An irrigation boom hangs on two posts, each clamped against the end of a crossbeam. This piece closes that end and is the post's seat. The beam is a channel, open to the back: 115 mm between its flanges, 73.5 mm from web to flange edge, with inside corners of 2.5 mm radius. The post is 30 mm square, and its centre line lies 35.5 mm behind the web's inner face. Two M8 U-bolts hold it, with legs 38.4 mm apart, 15.5 and 99.5 mm above the lower flange's inner face. A 40 mm square tube is welded to the other side, midway up. If the boom catches at its middle, the post brings 168 N at a point 1.57 m below the lower U-bolt. Each year takes 400.

The post's pull reaches the beam as a couple between the U-bolts: 168 N x 1.57 m over 84 mm is about 3.1 kN at the upper one, and 3.3 kN at the lower. A plate that fills the whole channel can pass this to web and flanges along three edges, and to the tube, so I fill the section.

It is laser-cut flat from 4 mm stainless. If a U-bolt's two legs bear on their holes, the pressure is 3,300 / (2 x 8 x 4) = 52 MPa, so the thickness is ample there and gives a sound base for the welds.

The two corners at the web are cut off by 4 mm, which clears the channel's bend radius and lets the plate slide in from the back. At the full 115 mm it would have no play between the flanges, and a channel folded slightly tight would stop it. So the plate is 114.5 mm high, which leaves 0.25 mm at each flange; the welds bridge that gap. The four holes are 9 mm, for easy entry of all the legs at once.

The model, in CadQuery:

```python
"""Beam rib. Closes an end of the beam, as the post's seat.

x runs back from the post's centre line; y runs up from the beam's underside, 2.5 mm below the lower flange's inner face.
"""

import cadquery as cq

CLEAR = {3: 3.4, 4: 4.5, 5: 5.5, 6: 6.6, 8: 9, 10: 11}
POST = 30
BEAM_H = 120
BEAM_T = 2.5
BEAM_FRONT = -38
BEAM_BACK = 38
CLAMP_EDGE = 18
CLAMP_YS = (CLAMP_EDGE, BEAM_H - CLAMP_EDGE)
CLAMP_ROD = 8  # the thicker U-bolts clamp the posts to the beam
CLAMP_U = POST + CLAMP_ROD + 0.4
RIB_T, RIB_SNIP, RIB_PLAY = 4, 4, 0.25  # the play is at each flange
SIDES = (-1, 1)


def in_channel():
    """The corners of a plate that fills the beam's section, from the top flange's edge round to the bottom one's."""
    front, low, high = BEAM_FRONT + BEAM_T, BEAM_T + RIB_PLAY, BEAM_H - BEAM_T - RIB_PLAY
    return [(BEAM_BACK, high), (front + RIB_SNIP, high), (front, high - RIB_SNIP), (front, low + RIB_SNIP), (front + RIB_SNIP, low), (BEAM_BACK, low)]


result = (
    cq.Workplane("XY")
    .polyline(in_channel())
    .close()
    .extrude(RIB_T / 2, both=True)
    .pushPoints([(side * CLAMP_U / 2, y) for side in SIDES for y in CLAMP_YS])
    .circle(CLEAR[CLAMP_ROD] / 2)
    .cutThruAll()
)
```
